Two ball bearings carry the screw of an electric cylinder, and something must clamp their outer rings down into the housing. Zero is the top of the upper outer ring, 30 mm across.

The housing has an M33 x 1.5 thread from 0.5 upwards, whose first turns are not fully formed. Inner ring and seal lie inside 25 mm diameter and must not be touched. A 16 mm spacer, 1.2 high, turns with the 12 mm screw. A rubber bumper, 24 mm inside and 36.6 outside, rests on the part at 13 mm height, level with a step in the housing.

When the rod pulls, the bearings press upwards with 2,030 N. The fitter tightens it with a hand tool before the bumper goes in. Sealed indoor space, 1,000 a year.

Pressing face and thread must be square to each other or the ring sits crooked on the bearing. I turn both in one chucking, from 6061 bar, and anodise it.

The first 5 mm is a plain nose, 29.6 mm across, which passes the unfinished turns in the housing. Above it come 8 mm of M33 x 1.5 thread, ending at 13 to support the bumper.

A relief, 25 mm across and 1 deep, keeps the nose off the inner ring and seal. It presses on the outer ring between 25 and 29.6 mm, nearly 200 mm², so 2,030 N gives about 10 MPa. The 18 mm bore clears the turning spacer by 1 mm all round.

Two 3 mm holes on a 24 mm circle take a pin spanner from above. They are drilled in a jig.

CAD program (CadQuery, mm):

```python
"""Bearing retainer."""

import cadquery as cq

HOUSING_L = 24
SPIGOT_H = 10
BUMPER_SEAT = 3
BEARING_W = 9
SHOULDER_D = 25
RETAINER_D = 33
RETAINER_ID = 18
RETAINER_NOSE_D = 29.6
RETAINER_NOSE = 5
RETAINER_RELIEF, SPANNER_HOLE, SPANNER_CIRCLE = 1, 3, 24
BEARING_TOP = 2 * BEARING_W
RETAINER_H = HOUSING_L + SPIGOT_H - BUMPER_SEAT - BEARING_TOP


nose = cq.Workplane("XY").circle(RETAINER_NOSE_D / 2).extrude(RETAINER_NOSE)
relief = cq.Workplane("XY").circle(SHOULDER_D / 2).extrude(RETAINER_RELIEF)

retainer = (
    cq.Workplane("XY")
    .workplane(offset=RETAINER_NOSE)
    .circle(RETAINER_D / 2)
    .extrude(RETAINER_H - RETAINER_NOSE)
    .faces("<Z")
    .edges()
    .chamfer(1)
    .union(nose)
    .cut(relief)  # clears the inner ring and seal
)

retainer = (
    retainer.faces(">Z")
    .workplane(origin=(0, 0, 0))
    .hole(RETAINER_ID)
    .faces(">Z")
    .workplane(origin=(0, 0, 0))
    .polarArray(SPANNER_CIRCLE / 2, 0, 360, 2)
    .hole(SPANNER_HOLE)
)

result = retainer
```
